The barrel of a robot's gas spring rocks through about 34° between two iron pillars, on a separate pin from each side. Distances count from the barrel's mid-plane. Needle bearings of 25 mm bore lie in the barrel from 6.5 to 44.5 mm, and grease seals that run on the pins from 45 to 49 mm. The pillar has a reamed 25 mm hole from 51.7 to 100 mm, and a faced spot of 90 mm round its outer mouth, with four M8 threads 17 mm deep on a 54 mm circle. Each pin carries 11 kN across its axis and must stay on its own side of the mid-plane. The bearings need fresh grease from outside, with the spring in place. Dust and splashes are to be expected; 800 pins a year.

The needles run straight on the pin, so it must be hard and round, yet tough in bending. I turn it from 42CrMo4, induction-harden it and grind it to 24.99 mm, which slides into the reamed hole. No grinding wheel can cut a sharp corner under the head, and the radius that it leaves would hold the head off the faced spot, for the pillar's hole has a square edge. The wheel therefore runs out into a relief 2.5 mm wide and 0.3 mm deep, close under the head. I turn the relief with a tip of 0.2 mm radius: what that leaves in the corner stays within the depth, and clears the edge of the hole.

The load acts at the middle of the needles, 26 mm from the pillar. That gives 11.1 kN x 26 mm = 290 N m, or 190 MPa on a 25 mm pin with a 6 mm hole, which this steel carries easily.

A head of 76 x 10 mm sits on the faced spot. Four M8 screws on a 54 mm circle keep the pin from turning or creeping out. Below the head the pin is 96 mm long and ends 4 mm short of the mid-plane, past the end of the needles.

A nipple thread in the head leads to the 6 mm hole, which runs out at the tip. Grease therefore enters in the middle of the barrel and pushes the old grease outward through the bearing.

CAD program (build123d, mm):

```python
"""Balancer pin: z = 0 is the outer face of its head, and +z points to the barrel's mid-plane, which lies at z = 110."""

import math
from typing import NamedTuple
from build123d import *

CUT = Mode.SUBTRACT


class Bore(NamedTuple):
    """A milled round seat or face about the z axis of a plane, cut from its mouth to its floor."""
    on: Plane
    d: float
    mouth: float
    floor: float
    fit: bool = False  # finished to size, with a lead-in chamfer
    island: float = 0  # a spigot that is left standing


class Flat(NamedTuple):
    """A milled rectangle, centred on a plane."""
    on: Plane
    length: float
    width: float
    mouth: float
    floor: float
    corner: float = 10


class Groove(NamedTuple):
    """A ring cut by a disc cutter that enters at one diameter and stops at another."""
    on: Plane
    enters: float
    stops: float
    mouth: float
    floor: float


class Holes(NamedTuple):
    """A pattern of holes: drilled, tapped, reamed, bored or spot-faced."""
    on: Plane
    at: list
    d: float
    mouth: float
    floor: float
    kind: str = "drill"
    pitch: float = 0  # if not coarse


class Round(NamedTuple):
    """A turned piece: (diameter, height at which it ends) from z = 0, outside and inside."""
    outside: tuple
    inside: tuple = ()
    edge: float = 0.5  # chamfer
    grooves: tuple = ()  # diameters of mouth and floor, start, end
    spline: tuple = ()  # broached: the shaft's diameter, start, end
    pitch: float = 0  # of a thread on the last step


class Key(NamedTuple):
    """Parallel key DIN 6885 A, with the depths of its ways."""
    width: float
    height: float
    length: float
    in_shaft: float
    in_hub: float


class Gear(NamedTuple):
    """A spur gear whose teeth stand on z = 0, or on a foot of some diameter and height."""
    module: float
    teeth: int
    face: float
    hub: tuple = ()
    inside: tuple = ()
    key: Key | None = None
    foot: tuple = ()
    grooves: tuple = ()
    spline: tuple = ()
    thinned: float = 0.04  # in modules: its share of the backlash, which leaves room for what the quench moves

    @property
    def backlash(self):
        return self.thinned * self.module

    @property
    def start(self):
        return self.foot[1] if self.foot else 0

    @property
    def blank(self):
        rim = (self.module * (self.teeth + 2), self.start + self.face)
        return Round((*[self.foot] * bool(self.foot), rim, *self.hub), self.inside, grooves=self.grooves, spline=self.spline)

    @property
    def length(self):
        return self.inside[-1][1]

    @property
    def keyway(self):
        return min(d for d, _ in self.inside) / 2 + self.key.in_hub


def polar(r, angle):
    return r * math.cos(math.radians(angle)), r * math.sin(math.radians(angle))


def bolt_circle(count, circle, start=0.5):
    return [polar(circle / 2, (k + start) * 360 / count) for k in range(count)]


def oblong(x0, x1, y0, y1, radius=0):
    return [(x, y, radius) if radius else (x, y) for x, y in ((x0, y0), (x1, y0), (x1, y1), (x0, y1))]


def about_z(x=0, y=0, turn=0):
    return Plane((x, y, 0), (*polar(1, turn), 0), (0, 0, 1))


def screw_holes(on, screws, mouth, floor, kind="drill"):
    count, thread, circle = screws
    return Holes(on, bolt_circle(count, circle), thread if kind == "tap" else CLEAR[thread], mouth, floor, kind)


def grease_port(on, deep):
    return Holes(on, CENTRE, GREASE_THREAD[0], 0, -PORT_DEEP, "tap", GREASE_THREAD[1]), Holes(on, CENTRE, 6, -PORT_DEEP, -deep)


def spline_teeth(d, length):
    return Gear(SPLINE_MODULE, round(d / SPLINE_MODULE) - 2, length, thinned=PLAY / SPLINE_MODULE)


PITCH = {3: 0.5, 4: 0.7, 5: 0.8, 6: 1, 8: 1.25, 10: 1.5, 12: 1.75, 16: 2, 20: 2.5}
CLEAR = {3: 3.4, 4: 4.5, 5: 5.5, 6: 6.6, 8: 9, 10: 11, 12: 13.5, 16: 17.5, 20: 22}
GREASE_THREAD = (10, 1)
PORT_DEEP = 11
LEAD_IN = 1
PLAY = 0.04
SPLINE_MODULE = 1
RELIEF_R = 3
TIGHT = 0.02
CENTRE = [(0, 0)]
ON_Z = about_z()
PIN_D, PIN_HEAD, PIN_HEAD_T, PIN_SCREWS = 25, 76, 10, (4, 8, 54)
PIN_L = 106
PIN_RELIEF = (0.3, 2.5)  # depth and width: the grinding wheel runs out here, under the head; corner radius 0.2
BALANCER_PIN = Round(((PIN_HEAD, PIN_HEAD_T), (PIN_D - 0.01, PIN_L)),
                     grooves=((PIN_D - 0.01, PIN_D - 0.01 - 2 * PIN_RELIEF[0], PIN_HEAD_T, PIN_HEAD_T + PIN_RELIEF[1]),))
PIN_CUTS = [screw_holes(ON_Z, PIN_SCREWS, 0, PIN_HEAD_T), *grease_port(-ON_Z, PIN_L / 2 + 5), Holes(ON_Z, CENTRE, 6, PIN_L, PIN_L / 2)]  # grease enters between the two cups


def outline(*corners):
    """A face through corners (x, y) or (x, y, radius)."""
    turn = sum(a[0] * b[1] - a[1] * b[0] for a, b in zip(corners, corners[1:] + corners[:1]))
    with BuildSketch() as sketch:
        Polygon(*[c[:2] for c in corners[::1 if turn > 0 else -1]], align=None)
        for x, y, radius in (c for c in corners if len(c) == 3):
            fillet(sketch.vertices().sort_by_distance((x, y, 0))[0], radius)
    return sketch.sketch


def centred(length, width, radius=0):
    return oblong(-length / 2, length / 2, -width / 2, width / 2, radius)


def extruded(on, start, end, corners, draft=0, mode=Mode.ADD):
    extrude(on.offset(start) * outline(*corners), end - start, taper=draft, mode=mode)


def revolved(on, *profile, mode=Mode.ADD):
    """A profile of (radius, height) or (radius, height, blend), turned about the plane's z axis."""
    revolve(Plane(on.origin, on.x_dir, -on.y_dir) * outline(*profile), Axis(on.origin, on.z_dir), mode=mode)


def rounds(on, d, start, end, at=CENTRE, mode=Mode.ADD):
    with Locations(on.offset((start + end) / 2)), Locations(*at):
        Cylinder(d / 2, abs(end - start), mode=mode)


def ring(on, bore, outside, start, end, mode=Mode.ADD):
    revolved(on, *oblong(bore / 2, outside / 2, start, end), mode=mode)


def tap_drill(holes):
    """The core drill of a thread, and the level that it reaches."""
    pitch = holes.pitch or PITCH[holes.d]
    return round((holes.d - pitch) * 20) / 20, holes.floor + math.copysign(3 * pitch, holes.floor - holes.mouth)


def machine(cuts):
    """Cuts seats, flats, grooves and holes into the piece that is being built."""
    drilled = []
    for cut in cuts:
        up = math.copysign(1, cut.mouth - cut.floor)
        above, lead = cut.mouth + up * 0.5, cut.mouth - up * LEAD_IN
        match cut:
            case Flat():
                extruded(cut.on, cut.floor, above, centred(cut.length, cut.width, cut.corner), mode=CUT)
            case Groove():
                ring(cut.on, cut.enters, cut.stops, cut.mouth, cut.floor, CUT)
            case Bore(fit=False):
                ring(cut.on, cut.island, cut.d, cut.floor, above, CUT)
            case Bore(island=0) | Holes(kind="bore" | "blind" | "through"):
                r = cut.d / 2
                revolved(cut.on, (0, cut.floor), (r, cut.floor), (r, lead), (r + LEAD_IN + 0.5, above), (0, above), mode=CUT)
            case Bore():
                r = cut.island / 2
                revolved(cut.on, (cut.d / 2, cut.floor), (r, cut.floor), (r, lead), (r - LEAD_IN - 0.5, above), (cut.d / 2, above), mode=CUT)
            case Holes(kind="pointed"):
                revolved(cut.on, (0, cut.floor - up * 0.3 * cut.d), (cut.d / 2, cut.floor), (cut.d / 2, above), (0, above), mode=CUT)
            case Holes():
                with BuildPart(mode=Mode.PRIVATE) as holes:
                    rounds(cut.on, cut.d, above, cut.floor, cut.at)
                    if cut.kind == "tap":
                        rounds(cut.on, tap_drill(cut)[0], cut.mouth, tap_drill(cut)[1], cut.at)
                drilled += holes.solids()
    if drilled:
        add(drilled, mode=CUT)


def stepped(steps, side, edge):
    """(radius, height) along a turned piece's outside (side 1) or inside (-1), its edges chamfered."""
    points, start = [], 0
    for k, (d, end) in enumerate(steps):
        for level, way, other in ((start, 1, k - 1), (end, -1, k + 1)):
            rise = side * (d - steps[other][0]) / 2 if 0 <= other < len(steps) else math.inf
            corner = [(d / 2 - side * edge, level), (d / 2, level + way * edge)][::way]
            points += corner if d and rise > 2 * edge else [(d / 2, level)]
        start = end
    return points


def turned(size):
    revolved(ON_Z, *stepped(size.outside, 1, size.edge), *stepped(size.inside or ((0, size.outside[-1][1]),), -1, size.edge)[::-1])
    for mouth, floor, start, end in size.grooves:
        if end - start > 4 * RELIEF_R:
            revolved(ON_Z, *oblong(floor / 2, mouth, start, end, RELIEF_R), mode=CUT)
        else:
            ring(ON_Z, mouth + math.copysign(1, mouth - floor), floor, start, end, CUT)
    if size.spline:
        extruded(ON_Z, *size.spline[1:], spline_socket(size.spline[0]), mode=CUT)


def half_tooth(module, teeth, r, backlash):
    """Half the angle, in degrees, that a 20 degree involute tooth covers at a radius."""
    pitch = module * teeth / 2
    unrolled = lambda q: math.tan(a := math.acos(min(pitch * math.cos(math.radians(20)) / q, 1))) - a
    return math.degrees((math.pi * module / 2 - backlash) / (2 * pitch) + unrolled(pitch) - unrolled(r))


def spline_socket(d):
    """The corners of the broach for a 20 degree involute spline."""
    size = spline_teeth(d, 0)
    pitch = size.module * size.teeth / 2
    flank = [(r, half_tooth(size.module, size.teeth, r, -TIGHT)) for r in (pitch - 0.55 * size.module, pitch + 0.25 * size.module, pitch + 1.05 * size.module)]
    return [polar(r, k * 360 / size.teeth + side * half) for k in range(size.teeth) for side in (-1, 1) for r, half in flank[::-side]]


with BuildPart() as pin:
    turned(BALANCER_PIN)
    machine(PIN_CUTS)

result = pin.part
```
